Five identical uprights go into each coating machine's frame, 125 a year. They stand between a bottom and a top rail, 762 mm apart. Heights below are from the foot.

Four work in pairs and carry 19 inch control chassis by their front ears. A pair stands 450.5 mm apart in the clear, and the chassis' M6 screws are 465 mm apart, at heights of 425.7, 482.85, 559.05 and 616.2 mm. Each pair holds two chassis, up to 15 kg together, with their weight about 108 mm behind the ears. Nothing supports them at the back. They are screwed on from the front, with no access behind.

The fifth divides two equipment bays. Panel tabs 3 mm thick are joined to one side at 0 to 40, 146 to 186 and 187 to 227 mm. A lug for an air regulator, 17 mm wide, joins the face that carries the chassis screws on the others, at 391 to 411 mm. Indoor use.

One post for five places saves sorting left from right, so it has a column of threads for either hand. It is 25 x 25 x 3 mm box section in mild steel S235, sawn to 762 mm, drilled, welded in and powder coated with the frame.

The screws are 465 mm apart and the posts 450.5 mm, which puts each screw 7.25 mm in from the post's edge. I repeat that from the other edge: two columns of four M6 threads, all in one face. The lowest sits well above the regulator's lug.

The threads are cut straight into the 3 mm wall, as no nut could be reached inside. Three turns are enough: the heavier chassis, 9 kg, pulls about 83 N on an upper screw.

Two chassis put 147 N x 0.108 m / 2 = 8 N m into each post. Even at a row of holes that is at most 8 MPa.

The model, in CadQuery:

```python
"""Bay post."""

import cadquery as cq

RAIL_W, RAIL_H, RAIL_WALL, RAIL_R = 25, 51, 3, 4
SKID_H, FRAME_TOP = 76, 940
SILL, LINTEL = SKID_H + RAIL_H, FRAME_TOP - RAIL_H  # bottom and top of the bays
RACK_SPAN = 465
RACK_CLEAR = 450.5
RACK_U = 44.45
RACK_HOLES = (37.7, 94.85)
RACK_Z = (515, 515 + 3 * RACK_U)


def frame_tube(w, h, length):
    outer = cq.Workplane("XY").box(w, h, length, centered=False).edges("|Z").fillet(RAIL_R)
    inner = (
        cq.Workplane("XY", origin=(RAIL_WALL, RAIL_WALL, 0))
        .box(w - 2 * RAIL_WALL, h - 2 * RAIL_WALL, length, centered=False)
        .edges("|Z")
        .fillet(RAIL_R - RAIL_WALL)
    )
    return outer.cut(inner)


def make_bay_post():
    """One parts the two bays; four more carry the 19 inch chassis on the operator's side. It has a row of holes for either hand."""
    edge = (RACK_SPAN - RACK_CLEAR) / 2
    holes = (
        cq.Workplane("XZ", origin=(0, RAIL_W, 0))
        .pushPoints([(x, z + dz - SILL) for x in (edge, RAIL_W - edge) for z in RACK_Z for dz in RACK_HOLES])
        .circle(6 / 2)
        .extrude(RAIL_WALL)
    )
    return frame_tube(RAIL_W, RAIL_W, LINTEL - SILL).cut(holes)


result = make_bay_post()
```
